We need the top plate of an outdoor mobile platform, 300 a year. It closes the body and is the lid of the electronics box. Payloads stand on two rails above it, whose screws clamp the plate to the frame, so the plate sees little more than clamping and the push of a foam seal.

Datum: the plate's centre, x along the vehicle.

- M5 rail screws: x = ±179 and ±275, y = ±169.
- Rail end pieces, held from below by 2.9 mm screws: x = ±307.5, y = ±155 and ±183.
- An M20 panel socket (20 mm thread): x = −189, y = 0.
- The box's rim, at y = ±212 and x = ±135, presses on 10 mm foam tape under the plate.
- Side covers begin at y = ±214.3. The end panels' outer faces are at x = ±331.5.

Rain falls on it directly.

With the payload on the rails, this plate only has to stay flat, keep water out and survive clamping. A 2 mm sheet of 5052-H32 does that: it resists weather and stays light over so large an area. It is laser-cut and has no bends, so it lies flat on the frame and under the rails.

It measures 660 × 428 mm. The width reaches 2 mm beyond the box's rim on each side and stays 0.3 mm inside the side covers. The length ends 1.5 mm short of the end panels' faces.

The eight rail holes are 5.5 mm, so threads tapped in a welded frame can be a little out of place. The eight for the end pieces are 3.4 mm. The socket's hole is 20.3 mm. There are no other openings, as each would need its own seal.

The model, in CadQuery:

```python
"""Deck."""

import cadquery as cq

SKIN_T = 2
DECK_X = 330
DECK_Y = 214
POST_X, SOCKET_HOLE = -189, 20.3
RAIL_X = 296
RAIL_Y = 169
RAIL_BOLTS_X = (179, 275)
WEDGE_SCREW_X = 11.5
WEDGE_SCREW_PITCH = 28
CLEAR = {3: 3.4, 4: 4.5, 5: 5.5, 6: 6.6}

RAIL_BOLTS = [(end * x, side * RAIL_Y) for side in (-1, 1) for end in (-1, 1) for x in RAIL_BOLTS_X]
WEDGE_SCREWS = [(RAIL_X + WEDGE_SCREW_X, side * RAIL_Y + way * WEDGE_SCREW_PITCH / 2) for side in (-1, 1) for way in (-1, 1)]

deck = (
    cq.Workplane("XY")
    .box(2 * DECK_X, 2 * DECK_Y, SKIN_T, centered=(True, True, False))
    .faces(">Z")
    .workplane(origin=(0, 0, SKIN_T))
    .pushPoints(RAIL_BOLTS)
    .hole(CLEAR[5])
    .pushPoints([(end * x, y) for x, y in WEDGE_SCREWS for end in (-1, 1)])
    .hole(CLEAR[3])
    .pushPoints([(POST_X, 0)])
    .hole(SOCKET_HOLE)
)

result = deck
```
